- The port one of two arms that raise an antenna platform over a river float; 100 a year of this hand.
- Datum: pivot axis, an M5 screw through the arm into the side of a block. The arm lies aft when folded and swings up by 90°.
- Below the pivot, 17 mm down, is a flat plate.
- Lock: an M5 thumb screw in the block, 26 mm ahead of the pivot at the same height. Its neck is 9 mm across and backs off by 3.2 mm. It must hold the raised arm without relying on friction.
- Platform: 3 mm thick, square to the arm, outer face 199 mm from the pivot. It has an edge notch 10.6 mm wide on the arm's centreline and is joined for good.
- Load: half of a 1.05 kg antenna; 25 N sideways at the platform.
- Wet and sunny.

Sideways bending governs: 25 N at 196 mm is 4.9 N m. A strip 24 × 3 mm, less the 5.5 mm pivot hole and without help from the ear, has 28 mm³ of section modulus, so it sees 177 MPa. That asks for 6061-T6, which can also be welded. The blank is laser cut, then counterbored.

An ear rises from the pivot end. Its slit, 5.6 mm wide, follows an arc of 26 mm radius and opens at the ear's edge. As the arm swings up the slit slides over the lock screw, and its end is the stop at 90°.

At that end a counterbore 9.5 mm wide and 1.2 deep takes the screw's 9 mm neck, which can't pass out through the slit. Since it is on the outer face, the arm has a hand.

The round end has a 12 mm radius and turns clear of the plate. A 10 mm tenon locates the platform for welding. A 10 mm fillet eases the ear's root.

The model, in OpenSCAD:

```openscad
// Bracket arm. The origin is the pivot. The slit in the ear hooks over the lock screw when the bracket is upright.

$fn = 96;
eps = 0.01;

M5_CLEAR = 5.5;
LOCK_R = 26;
ARM_L = 199;
ARM_W = 24;
BRACKET_T = 3;
TENON_W = 10;
EAR_H = 35;
EAR_ROOT_R = 10;
EAR_SLIT = 5.6;
LOCK_SEAT_D = 9.5;  // the screw's neck sinks into the ear and can't leave by the slit
LOCK_SEAT_DEEP = 1.2;
SLIT_EDGE_R = 1;

half = ARM_W / 2;
end = ARM_L - BRACKET_T;

function arc(r, from, to, n = 48) =
    [for (i = [0 : n]) let (a = from + (to - from) * i / n) r * [cos(a), sin(a)]];

module slot_arc(r, width, from, to) {
    polygon(concat(arc(r + width / 2, from, to), arc(r - width / 2, to, from)));
    for (a = [from, to])
        rotate(a) translate([r, 0]) circle(d = width);
}

module ear() {
    // rounds the mouth of the slit
    offset(r = SLIT_EDGE_R) offset(delta = -SLIT_EDGE_R)
        difference() {
            hull() {
                circle(half);
                translate([0, EAR_H]) circle(half);
            }
            slot_arc(LOCK_R, EAR_SLIT, 90 + (EAR_SLIT - 5.1) / 2 / LOCK_R * 180 / PI, 135);
        }
}

module ear_root() {
    difference() {
        square(half + EAR_ROOT_R);
        translate([half + EAR_ROOT_R, half + EAR_ROOT_R]) circle(EAR_ROOT_R);
    }
}

module outline() {
    difference() {
        union() {
            translate([0, -half]) square([end, ARM_W]);
            ear();
            ear_root();
            translate([end, 0]) square([2 * BRACKET_T, TENON_W], center = true);
        }
        circle(d = M5_CLEAR);
    }
}

difference() {
    linear_extrude(BRACKET_T) outline();
    translate([0, LOCK_R, BRACKET_T - LOCK_SEAT_DEEP])
        cylinder(d = LOCK_SEAT_D, h = LOCK_SEAT_DEEP + eps);
}
```
